Halfway up a robot's upper shell there is a screw on each side with no frame behind it. Design a rail that gives it a footing and ties the front post to the rear one. One rail goes on each side, 300 a year, and I'd like a single part number for left and right.

Take the shell screw's height as zero, and the front post's centre as the start. The posts are 20 square slotted profiles with 6 mm slots, 272 apart. Both are cross-drilled for M5 at 29 above and 29 below zero. The M4 shell screw is 131 behind the front post's centre. Its seat lies 34.6 outside the posts' outer faces and is turned 3° in plan, to face slightly forward. Expect a hand leaning on the shell with 50 N.

One part for both sides means that it must work upside down. The posts are drilled at equal distances above and below the shell screw, so the rail fixes 29 below it on one side and, turned over, 29 above it on the other. The tab stands square to the rail's flange for the same reason.

It is 2.28 mm 5052, laser-cut and bent. A 25 high web lies against both posts, 296 long, with a Ø5.5 hole at each. A flange turns outward along its edge and widens at the screw to reach the shell. There a 38 wide tab turns up, with a hole for an M4 clinch nut, because the back is closed off once the shell is on.

A 50 N lean acts about 15 above the tab's bend: 0.76 N·m on a 38 × 2.28 section, or 23 MPa.

CAD program (FreeCAD, mm):

```python
"""Side rail. Ties a front post to a rear one and carries the middle screw of the upper front shell; on the robot's other side (-y) it is turned over.

Drawn where it sits on the +y side: x runs to the rear from the robot's middle, and z up from the floor.
The front post's centre is at x = -100, the posts' outer faces are at y = 210, and the shell screw is at z = 1097.
"""

import math
import FreeCAD as App
import Part
from FreeCAD import Vector

THIN = 1.52
SHEET = 2.28
THICK = 3.04
PLATE = 4.76
LAP_T = 2
CLEAR = {3: 3.4, 4: 4.5, 5: 5.5, 6: 6.6}
CLINCH_HOLE = 5.4
BEND_R = {THIN: 2, SHEET: 2.5, THICK: 4, PLATE: 5, LAP_T: 20}
WALL = 3
CHEST_Z = 882
BODY_HALF = 250
SIDE_DRAFT = 3
RIDGE_X = 56
RIDGE_LEAN = 4.5
UPPER_SCREWS = ((38, 906), (31, 1097), (8, 1287))
CELL = 20
FRONT_POST_X = -100
REAR_POST_X = 172
POST_Y = 200
SHELL_TAB = (-31, 7)
SIDE_RAIL_WEB, SIDE_RAIL_SCREW = 13, 29


def tan(angle):
    return math.tan(math.radians(angle))


def bent(start, corner, end, x, t=SHEET):
    """A strip with one square bend, between two values of x: one face follows the (y, z) points, and the metal lies to their left."""
    start, corner, end = [Vector(x[0], *p) for p in (start, corner, end)]
    a = (corner - start).normalize()
    b = (end - corner).normalize()
    inside = corner + (b - a) * t
    section = Part.makePolygon([start, corner, end, end - a * t, inside, start + b * t, start])
    strip = Part.Face(section).extrude(Vector(x[1] - x[0], 0, 0))
    for point, radius in ((inside, BEND_R[t]), (corner, BEND_R[t] + t)):
        middle = point + Vector((x[1] - x[0]) / 2, 0, 0)
        edges = [e for e in strip.Edges if e.CenterOfMass.distanceToPoint(middle) < 0.01]
        strip = strip.makeFillet(radius, edges)
    return strip


def side_y(x, z):
    """Half the width over the frame's tabs; a strip LAP_T thick lies between them and the shell's wall."""
    draft = -tan(SIDE_DRAFT)
    way = Vector(draft, 1, draft * tan(RIDGE_LEAN))
    return BODY_HALF - (WALL + LAP_T) * way.Length - way.x * (x - RIDGE_X) - way.z * (z - CHEST_Z)


def under_screw(x, z):
    """The place on the floor under a shell screw; its y points out of the shell."""
    return App.Placement(Vector(x, side_y(x, z), 0), App.Rotation(Vector(0, 0, 1), SIDE_DRAFT))


def shell_tab(level, x, z):
    """A tab of the plate that lies at this level, bent up against the strip inside the shell, on the +y side."""
    tab = bent((-16, level), (0, level), (0, z + 11), SHELL_TAB)
    tab = tab.cut(Part.makeCylinder(CLINCH_HOLE / 2, 8, Vector(0, -4, z), Vector(0, 1, 0)))
    return tab.transformed(under_screw(x, z).toMatrix())


def tab_root(x, z, level):
    return [under_screw(x, z).multVec(Vector(along, -16, level)) for along in SHELL_TAB[::-1]]


(x, z), post = UPPER_SCREWS[1], POST_Y + CELL / 2
level, ends = z - SIDE_RAIL_WEB - SHEET, (FRONT_POST_X - 12, REAR_POST_X + 12)
root = tab_root(x, z, level)

rail = bent((post + 10, level + SHEET), (post, level + SHEET), (post, z - SIDE_RAIL_SCREW - 9), ends)

outline = [
    Vector(ends[0], post + 10, level),
    Vector(ends[1], post + 10, level),
    Vector(ends[1], post + 14, level),
    *root,
    Vector(ends[0], post + 14, level),
]
web = Part.Face(Part.makePolygon(outline + outline[:1])).extrude(Vector(0, 0, SHEET))

rail = rail.multiFuse([web, shell_tab(level, x, z)]).removeSplitter()

for at in (FRONT_POST_X, REAR_POST_X):
    rail = rail.cut(Part.makeCylinder(CLEAR[5] / 2, 8, Vector(at, post - 4, z - SIDE_RAIL_SCREW), Vector(0, 1, 0)))

result = rail
Part.show(result)
```
